A round drive board, 59 mm across, is screwed to a flat aluminium carrier and gives off 5 W through its underside. Solder joints make that side uneven, and it must not touch the metal. We need the layer between them, 600 a year. From the common centre: the carrier has a 14 mm bearing in the middle and three openings, 20 mm wide, from 16.5 mm radius outward at 60, 180 and 300°, where parts hang through. Three M2.5 screws stand on a 51 mm circle at 90, 210 and 330°. Connector pins reach into a 6 mm wide slot in the carrier, between end centres (−16.3, −15.7) and (−16.3, −7.2), and into 3 mm pockets at (−6.3, −18.7) and (−6.3, −7.7). The layer may cost at most 2 K.

The layer has to insulate, give way under solder joints and still conduct. Filled silicone sheet of 3 W/m K does all three. Grease would conduct as well but would not keep the board off the metal.

At 0.5 mm thick and roughly 1,700 mm² of contact, 5 W cost 5 × 0.0005 / (3 × 0.0017) = 0.5 K if the heat is spread evenly. Hot spots under single transistors will be worse, and the 2 K limit leaves room for them.

The outline is the board's own 59 mm circle, so the pad is easy to line up. It is cut away over the openings, slot and pockets, where it would touch nothing or foul a pin. The centre hole is 15 mm, which keeps it off the turning bearing, and the screws pass through 2.9 mm holes. Laser cutting from sheet needs no die.

The part in CadQuery (millimetres):

```python
"""Thermal pad."""

import cadquery as cq

LEAD_ANGLE = 60
THERMAL_PAD = 0.5
TUBE_BEARING = (9, 14, 3)
WINDOW = (16.5, 20, 4.5)
BOARD_D = 59
BOARD_PCD = 51
INLET_PINS, INLET_LEGS, PIN_POCKET = 13.1, (3.1, 11), (6, 3, 2.3)  # XT30PW-M: its pins and legs behind its mouth, the legs' pitch; the room under them: for the pins, for a leg, depth
POWER_IN_X, POWER_IN_Y, POWER_IN_POLES = -3.2, 13.2, 5  # the mouth of the socket that lies on the board, and how far its poles are apart
CLEAR = {2.5: 2.9, 3: 3.4, 4: 4.5, 5: 5.5, 6: 6.6}


def bridge_windows():
    """For the motor's plug, the link capacitors, and the plugs of brake and encoder."""
    inner, wide, corner = WINDOW
    return (
        cq.Workplane("XY")
        .polarArray(inner + wide / 2, LEAD_ANGLE, 360, 3)
        .rect(wide, wide)
        .extrude(THERMAL_PAD)
        .edges("|Z")
        .fillet(corner)
    )


PIN_SLOT = [(POWER_IN_X - INLET_PINS, -POWER_IN_Y + y) for y in (-POWER_IN_POLES / 2, PIN_POCKET[0])]  # from the outer pin into the capacitors' window
LEG_POCKETS = [(POWER_IN_X - INLET_LEGS[0], -POWER_IN_Y + side * INLET_LEGS[1] / 2) for side in (-1, 1)]


def pin_slot():
    (x, low), (_, high) = PIN_SLOT
    return (
        cq.Workplane("XY")
        .center(x, (low + high) / 2)
        .slot2D(high - low + PIN_POCKET[0], PIN_POCKET[0], 90)
        .extrude(THERMAL_PAD)
    )


def make_thermal_pad():
    """Filled silicone of 3 W/m K: the board's 5 W cross it with under 2 K."""
    return (
        cq.Workplane("XY")
        .circle(BOARD_D / 2)
        .circle(TUBE_BEARING[1] / 2 + 0.5)
        .extrude(THERMAL_PAD)
        .cut(bridge_windows())
        .cut(pin_slot())
        .pushPoints(LEG_POCKETS)
        .circle(PIN_POCKET[1] / 2)
        .cutBlind(THERMAL_PAD)
        .polarArray(BOARD_PCD / 2, 90, 360, 3)
        .circle(CLEAR[2.5] / 2)
        .cutBlind(THERMAL_PAD)
    )


result = make_thermal_pad()
```
